Where a robot's cable harness passes from the turning table to the swinging lower arm, it needs a fixed point beside the shoulder. The table offers two M8 threads, 50 mm apart in the fore-and-aft direction; take the point midway between them as datum. The harness is held in a split clamp centred 110 mm forward and 150 mm up, on an upright face 24 mm inboard. Its bore rises forward at 60° to the table, and its two M6 screws sit 23 mm to either side of the bore. The arm's flat side sweeps past 40 mm inboard, and the table's round top ends 38 mm outboard, or 21 mm at a point 45 mm forward. Allow for a 200 N tug in any direction, and for spray. One goes into each of 120 machines a year.

One piece of 6 mm S235 with a single fold joins the level table to the upright clamp face. It is laser cut, folded, then drilled and painted.

The foot turns outboard, away from the arm, so its screws are reached from the open side. The upright stands between 24 and 30 mm inboard of the screws, which leaves 10 mm to the sweeping arm. The clamp's M6 × 60 screws come 4 mm through the plate, so 6 mm is left at their ends.

From a foot 90 mm wide the plate rises straight, then leans forward to the clamp, so the harness leaves at its 60° without a second bend. The head is about 100 mm wide, against the clamp's 64.

A 200 N sideways tug at 150 mm makes 30 N·m. Across the 90 × 6 mm section above the fold that is 56 MPa. The clamp sits 110 mm forward, so the tug also twists this section with 22 N·m, or 21 MPa in shear. Together they make 66 MPa, well under the steel's 235. The same thickness gives the M6 clamp screws six full turns, so no nuts are needed on the arm's side.

CAD program (CadQuery, mm):

```python
"""Cable riser. In the finished solid x points forward, y up and z inboard; the brief's datum lies at (95, 315, -24)."""

import math
import cadquery as cq

CLEARANCE = {3: 3.4, 4: 4.5, 5: 5.5, 6: 6.6, 8: 9, 10: 11, 12: 13.5, 16: 17.5, 20: 22}
K_FACTOR = 0.38


def bend_allowance(thickness, angle=90):
    """The inside radius is one thickness."""
    return math.radians(abs(angle)) * thickness * (1 + K_FACTOR)


CLAMP_PITCH = 23
TABLE_TOP = 315
BRACKET_THICK = 6
BEND_Y = TABLE_TOP + 2 * BRACKET_THICK
BEND_Z = -BRACKET_THICK
FOOT_END = BEND_Z - (42 - bend_allowance(BRACKET_THICK) / 2)
RISER_BOLTS = [(70, -24), (120, -24)]
RISER_CLAMP = [(205 + side * 0.866 * CLAMP_PITCH, 465 - side * 0.5 * CLAMP_PITCH) for side in (1, -1)]

# Upright plate with the tapped holes for the M6 clamp bolts
upright = (
    cq.Workplane("XY")
    .polyline([(50, BEND_Y), (140, BEND_Y), (140, 365), (262, 455), (178, 515), (50, 365)])
    .close()
    .extrude(BRACKET_THICK)
    .edges("|Z").filter(lambda edge: 360 < edge.Center().y < 370).fillet(10)
    .edges("|Z").filter(lambda edge: edge.Center().y > 400).fillet(8)
    .faces(">Z").workplane(origin=(0, 0, 0))
    .pushPoints(RISER_CLAMP)
    .hole(6)
)

# Bend and foot with the clearance holes for the M8 table bolts
inner = BRACKET_THICK * math.sqrt(0.5)
outer = 2 * BRACKET_THICK * math.sqrt(0.5)
foot = (
    cq.Workplane("YZ", origin=(50, 0, 0))
    .moveTo(BEND_Y, BRACKET_THICK)
    .threePointArc((BEND_Y - outer, BEND_Z + outer), (TABLE_TOP, BEND_Z))
    .lineTo(TABLE_TOP, FOOT_END)
    .lineTo(TABLE_TOP + BRACKET_THICK, FOOT_END)
    .lineTo(TABLE_TOP + BRACKET_THICK, BEND_Z)
    .threePointArc((BEND_Y - inner, BEND_Z + inner), (BEND_Y, 0))
    .close()
    .extrude(90)
    .edges("|Y").fillet(5)
    .faces("<Y").workplane(origin=(0, TABLE_TOP, 0))
    .pushPoints(RISER_BOLTS)
    .hole(CLEARANCE[8])
)

result = upright.union(foot)
```
